A heating chip works only while its 24 x 10 mm contact plates are pressed on it, and this part must keep about 100 N on them for years although the insulation settles. It lies between one flat face of the pack, 12.3 mm wide and covered with 0.15 mm of film that must not be cut, and the metal wall of a slot 12.7 mm high. The gap between them is 0.95 mm when the parts are slid in; a press then closes it to 0.3 mm, and it springs back to 0.35 mm for good; lengthwise there is room from 17 mm on one side of the chip's centre to 22 mm on the other. It runs at up to 130 °C, and the maker, who needs 40,000 a year, has no heat treatment.

A flat waved strip fits a gap of 0.35 mm. I use spring-temper 301, 0.3 mm thick, which needs no treatment after forming. Two crests 15 mm apart bear on the pack, and the middle and both ends on the wall.

Free, it is 0.63 mm high, so it slides in with 0.3 mm to spare and is then deflected 0.28 mm. Each half acts as a beam 14 mm long, held at the middle and loaded at its crest. That gives about 53 N a crest, 107 N in all, at some 780 MPa. The press first flattens it, a deflection of 0.33 mm and by the same sum at most some 920 MPa; this temper yields only above 1000 MPa, so the waves come back.

At 28 x 11.5 mm it is larger than the plates on every side, so its cut edges don't press the film against them. The waves are bent to a 40 mm radius, which spreads the contact.

The part in FreeCAD (millimetres):

```python
"""Wave spring. Drawn free, so its waves stand in the wall by their preload. It is wider than the plates, so no edge bears on the film."""

import FreeCAD as App
import Part
from FreeCAD import Vector
from math import atan, cos, tan

WAVE_L = 28
WAVE_W = 11.5
WAVE_T = 0.3
WAVE_PITCH = 15
WAVE_RISE = 0.55
WAVE_R = 40


def strip(corners, radii, thickness):
    """The edge of a bent strip, from the corners of its middle line and the inside radii."""
    # Points of the middle line, each with its direction; three points to a bend
    line = [(corners[0], (corners[1] - corners[0]).normalize())]
    for before, corner, after, inside in zip(corners, corners[1:], corners[2:], radii):
        r = inside + thickness / 2
        u = (corner - before).normalize()
        v = (after - corner).normalize()
        half = u.getAngle(v) / 2
        inward = (v - u).normalize()
        line += [
            (corner - u * (r * tan(half)), u),
            (corner + inward * (r * (1 / cos(half) - 1)), (u + v).normalize()),
            (corner + v * (r * tan(half)), v),
        ]
    line.append((corners[-1], (corners[-1] - corners[-2]).normalize()))

    # Out along the lower side, back along the upper one
    lower = [p - Vector(-d.z, 0, d.x) * (thickness / 2) for p, d in line]
    upper = [p + Vector(-d.z, 0, d.x) * (thickness / 2) for p, d in reversed(line)]
    edges = []
    for side, other in ((lower, upper), (upper, lower)):
        for i in range(0, len(side) - 3, 3):
            edges.append(Part.LineSegment(side[i], side[i + 1]).toShape())
            edges.append(Part.Arc(side[i + 1], side[i + 2], side[i + 3]).toShape())
        edges.append(Part.LineSegment(side[-2], side[-1]).toShape())
        edges.append(Part.LineSegment(side[-1], other[0]).toShape())
    return Part.Face(Part.Wire(edges))


def wave_line():
    """Two crests lie on the pack, at z = 0; the middle and both ends bear on the chamber's wall."""
    sag = WAVE_R * (1 / cos(atan(2 * WAVE_RISE / WAVE_PITCH)) - 1)
    crest, trough = WAVE_T / 2 - sag, WAVE_T / 2 - sag + WAVE_RISE
    corners = [(-WAVE_L / 2, trough - sag), (-WAVE_PITCH / 2, crest), (0, trough), (WAVE_PITCH / 2, crest), (WAVE_L / 2, trough - sag)]
    return [Vector(x, -WAVE_W / 2, z) for x, z in corners], (WAVE_R,) * 3


spring = strip(*wave_line(), WAVE_T).extrude(Vector(0, WAVE_W, 0))

result = spring
Part.show(result)
```
